Magnetic angle sensors sit close behind the windings of a robot joint's motor, and a thin part on the bearing wall between them must keep the stray field off and stop the rear bearing from moving forwards under 42 N. The wall's front face is the datum: a bearing with an 18 mm outside and an inner ring about 14 across ends flush with it, three M1.6 threads lie on a 22.4 circle (first at 90°), and motor leads come through an 11 × 3 mm slot centred at radius 18.4, 270°. The surrounding bore is 43 mm, the windings start 1.7 mm in front of the wall and are 27.4 mm across inside, and a 13.4 mm spacer turns in the middle, 16.4 mm across from 1 mm in front of the wall onwards. Production is 1,200 a year at -10 to 50 °C.

Guiding a magnetic field away takes soft iron or steel, and a flat part suits the 1.7 mm of room. A 0.5 mm disc of DC01 does it and leaves 1.2 mm to the windings. It is laser cut, since no stamping die pays at this volume, then tumbled to take the burrs off the lead slot and zinc plated against rust.

The outside is 42.6 mm, 0.2 mm clear of the bore all round. The 16.4 mm hole overlaps the bearing's outer ring by 0.8 mm on each side. It stays well clear of the inner ring and leaves 1.5 mm round the turning spacer.

Three 1.8 mm holes take the M1.6 screws, and at 42 N each holds 14 N, before any prying. They sit close to the bearing, so the thin plate has little length to bend over. Their cap heads, 3 mm across and 1.6 mm high, reach 2.1 mm in front of the wall, but they stand inside the windings with 1 mm to spare and clear the spacer's wide part by 1.5 mm. The lead slot matches the one in the wall.

The part in CadQuery (millimetres):

```python
"""Shield. It also holds the rear bearing's outer ring against its shoulder.

Z = 0 is the face towards the windings; the bearing wall's front face is at Z = 0.5."""

import math
import cadquery as cq

CLEAR = {1.6: 1.8, 2: 2.2, 2.5: 2.7}
STATOR_D = 43
SHIELD_T, SHIELD_GAP, SHIELD_BORE_D, SHIELD_PCD, SHIELD_SCREWS = 0.5, 0.2, 16.4, 22.4, 3
LEAD_Y = -18.4
LEAD_SLOT_L = 11
LEAD_SLOT_W = 3


def polar(r, angle):
    return r * math.cos(math.radians(angle)), r * math.sin(math.radians(angle))


def circle_of(pcd, count, first=0):
    return [polar(pcd / 2, first + 360 * k / count) for k in range(count)]


SHIELD_HOLES = circle_of(SHIELD_PCD, SHIELD_SCREWS, 90)

shield = (
    cq.Workplane("XY")
    .circle(STATOR_D / 2 - SHIELD_GAP)
    .circle(SHIELD_BORE_D / 2)
    .extrude(SHIELD_T)
)

lead_slot = (
    cq.Workplane("XY")
    .pushPoints([(0, LEAD_Y)])
    .slot2D(LEAD_SLOT_L, LEAD_SLOT_W)
    .extrude(SHIELD_T)
)
screw_holes = (
    cq.Workplane("XY")
    .pushPoints(SHIELD_HOLES)
    .circle(CLEAR[1.6] / 2)
    .extrude(SHIELD_T)
)

result = shield.cut(lead_slot).cut(screw_holes)
```
